Sockets and a circuit board sit on a steel panel at the back of a robot's base. The joint between panel and base must keep out coolant mist and dust.

- Panel: 352 by 176, corners rounded by 8, 5 mm thick.
- Base: a machined face with an opening of 320 by 142, on the same centre.
- Eight M6 screws pass through the joint at x = ±52 and ±156, y = ±80 from the centre.
- Oil and coolant reach the outer edge; 5 to 45 °C.
- The panel comes off for service, and the seal should survive that.
- Yearly need: 400.

A flat face suits a flat rubber frame. NBR stands oil and coolant, and a steel-rule die cuts outline, opening and holes in one stroke.

The outside matches the panel, so nothing sticks out. The opening is 320 by 144, which leaves a band 16 wide all round. Ten 6.6 holes lie in the middle of the bands, with 4.7 of rubber on either side: eight in the top and bottom bands, and one at mid-height in each end band.

The sheet is 1.5 thick and is meant to be squeezed to 1.2. That 20% takes up small unevenness in the faces.

The holes in the end bands are for two M6 screws more than the brief's eight, at x = ±168, y = 0. Without them the screws at each end stand 160 apart, and NBR squeezed by 20% pushes back with at least 1 MPa, or 16 N on each mm of band. Even a strip of the panel 80 wide would bow by about 0.8 under that, more than the whole squeeze of 0.3, so mist could pass at mid-height. The extra screw halves the span, and the same strip then bows by a sixteenth of that, or 0.05. Beside the power socket, whose cutout leaves a strip only 37 wide, it is 0.1, still well within the squeeze.

The panel's designer is asked for a 6.6 hole at each of these two places, and the base's designer for an M6 thread, 15 deep like the other eight.

CAD program (CadQuery, mm):

```python
"""Panel gasket."""

import cadquery as cq

GASKET_SHEET = 1.5  # flat gaskets: as cut
PANEL_TAPS = [(x, z) for x in (-156, -52, 52, 156) for z in (-80, 80)] + [(x, 0) for x in (-168, 168)]  # the last two keep the panel's ends from bowing off the gasket
PANEL_WIDTH, PANEL_HEIGHT = 352, 176

opening_inset = 16

opening = (
    cq.Workplane("XY")
    .rect(PANEL_WIDTH - 2 * opening_inset, PANEL_HEIGHT - 2 * opening_inset)
    .extrude(GASKET_SHEET)
    .edges("|Z")
    .fillet(26 - opening_inset)
)

result = (
    cq.Workplane("XY")
    .rect(PANEL_WIDTH, PANEL_HEIGHT)
    .extrude(GASKET_SHEET)
    .edges("|Z")
    .fillet(8)
    .cut(opening)
    .workplane(offset=GASKET_SHEET, origin=(0, 0, 0))
    .pushPoints(PANEL_TAPS)
    .circle(6.6 / 2)
    .cutThruAll()
)
```
